Fingers must not get under the lower edge of a robot head's fixed cover when the slide inside it moves up and down. We want a shield on the slide that fills the cover's open mouth at the front and sides through the whole 100 mm stroke.

Measure x from the slide's middle, y forwards from its front face, z up from its lower end. The slide plate is 76 wide and 10 thick, with M3 threads in both side edges at y = −5, z = 36 and 96. Relative to the slide, the cover's edge travels from z = 15 to z = 115, and may overrun by 1 mm at each end. The cover's inner faces are at x = ±42.5 and y = 23.5. In front of the slide, the two feet of a tool bracket, from x = ±17 to ±38, fill the space up to z = 12. At y = 27 to 35 the bracket rises to z = 60, 76 wide, in front of the cover.

It carries nothing but the push of a hand, and it's in view. Yearly number: 300.

A shield that stays inside the cover over the whole stroke is a U of sheet. I laser-cut it from 1.5 mm DC01, fold both sides and coat it black.

Its height follows from the cover's edge, which runs from z = 14 to 116 with overrun. The apron reaches from 13 to 120. At the top of the stroke it still ends below the edge, and at the bottom 4 mm of it remain inside. It clears the tool bracket by 1 mm.

Inside it is 76 mm wide, so its sides lie flat on the slide's edges. Outside it is 79 mm, which leaves 3 mm to the cover at each side; the front, at y = 22, leaves 1.5 mm. These gaps keep fingers out, and nothing rubs.

One trap remains. The cover's edge, 1.5 mm thick, stands 3 mm out from the apron's front and passes 2 mm behind the bracket's upright. As the slide rises, a fingertip that lies on the upright and touches the apron is caught between the two. The apron can't prevent this, because it lies behind the cover's wall. So I ask the tool bracket's designer to raise the upright from z = 60 to 120 and widen it from 76 to the cover's 88 mm. The front edge, which gets no higher than z = 116, then always stays behind it, and the apron fits as it is. Until the bracket has this upright, the trap is there and the slide mustn't be driven.

The sides reach back to the slide's rear face. Two M3 screws in each side hold the apron, and the two folds make it stiff enough for a hand's push.

CAD program (CadQuery, mm):

```python
"""Apron."""

import cadquery as cq

sheet_t = 1.5
clearances = {3: 3.4, 4: 4.5, 5: 5.5, 6: 6.6}
slide_w = 76
slide_ys = (-60, -50)
apron_y, apron_zs, apron_screw_zs = -82, (267, 374), (290, 350)


def middle(pair):
    return (pair[0] + pair[1]) / 2


def make_apron():
    """Fills the head cover's mouth over the whole stroke, to keep fingers out of it and off the tool bracket's feet.

    The slide's front face is y = -60, forwards is -y, and the slide's lower end is z = 254.
    """
    half = slide_w / 2 + sheet_t
    depth = slide_ys[1] - apron_y
    height = apron_zs[1] - apron_zs[0]
    inside = (
        cq.Workplane("XY", origin=(0, apron_y + sheet_t, apron_zs[0]))
        .box(slide_w, depth - sheet_t, height, centered=(True, False, False))
        .edges("|Z and <Y").fillet(sheet_t)
    )
    screw_holes = (
        cq.Workplane("YZ")
        .pushPoints([(middle(slide_ys), z) for z in apron_screw_zs])
        .circle(clearances[3] / 2)
        .extrude(half + 1, both=True)
    )
    return (
        cq.Workplane("XY", origin=(0, apron_y, apron_zs[0]))
        .box(2 * half, depth, height, centered=(True, False, False))
        .edges("|Z and <Y").fillet(2 * sheet_t)
        .cut(inside)
        .cut(screw_holes)
    )


result = make_apron()
```
